Two small contacts in a mower's nose take the charge from its dock. Please design one piece that serves on both sides, 60,000 a year.

Zero is the screw's axis, on the flat plastic wall that carries the contact. One M3 screw holds it there and also passes the current to a ring lug behind the wall. The dock has a sprung slot, centred 6.3 mm to one side of the screw. The slot takes a flat blade 0.5 to 0.8 mm thick and up to 10 mm wide, square to the wall. The dock's face stops 4 mm from the wall, and the blade should be at least 8 mm deep in the slot. The slot's springs can push the blade's tip sideways with 5 N.

Current is 2 A at 25.5 V. The contact is wet at times and docks several times a day.

An angle does the job: a foot under the screw and a blade that stands up from it. The piece is symmetric about its own middle line, so turned round it fits the other side.

I stamp it from 0.6 mm phosphor bronze, which conducts, springs and bends without cracking, and nickel-plate it against wet and wear. The blade is 9 mm wide and reaches 13 mm from the wall, so 9 mm of it enters the slot. Its middle lies 6.3 mm from the screw.

A push of 5 N at the tip makes about 62 N mm at the bend. With a section modulus of 0.54 mm³ that is 115 MPa, so the blade springs back. The inner bend radius is 1.8 mm, three times the thickness.

The current's narrowest way is beside the 3.2 mm hole: 5.8 x 0.6 = 3.5 mm², under 0.6 A/mm². The strip is as wide as the piece is long, which leaves little scrap.

CAD program (CadQuery, mm):

```python
"""Charging contact. The screw hole is the origin, and the blade stands up along z."""

import cadquery as cq

CONTACT_T = 0.6
CONTACT_W = 9
CONTACT_LEGS = (4.5, 6, 13)

foot, reach, height = CONTACT_LEGS
contact = (
    cq.Workplane("XZ")
    .moveTo(foot, 0)
    .lineTo(foot, CONTACT_T)
    .lineTo(-reach + 3 * CONTACT_T, CONTACT_T)
    .tangentArcPoint((-reach, 4 * CONTACT_T), relative=False)
    .lineTo(-reach, height)
    .lineTo(-reach - CONTACT_T, height)
    .lineTo(-reach - CONTACT_T, 4 * CONTACT_T)
    .tangentArcPoint((-reach + 3 * CONTACT_T, 0), relative=False)
    .close()
    .extrude(CONTACT_W / 2, both=True)
    .cut(cq.Workplane("XY").circle(1.6).extrude(CONTACT_T, both=True))
)

result = contact
```
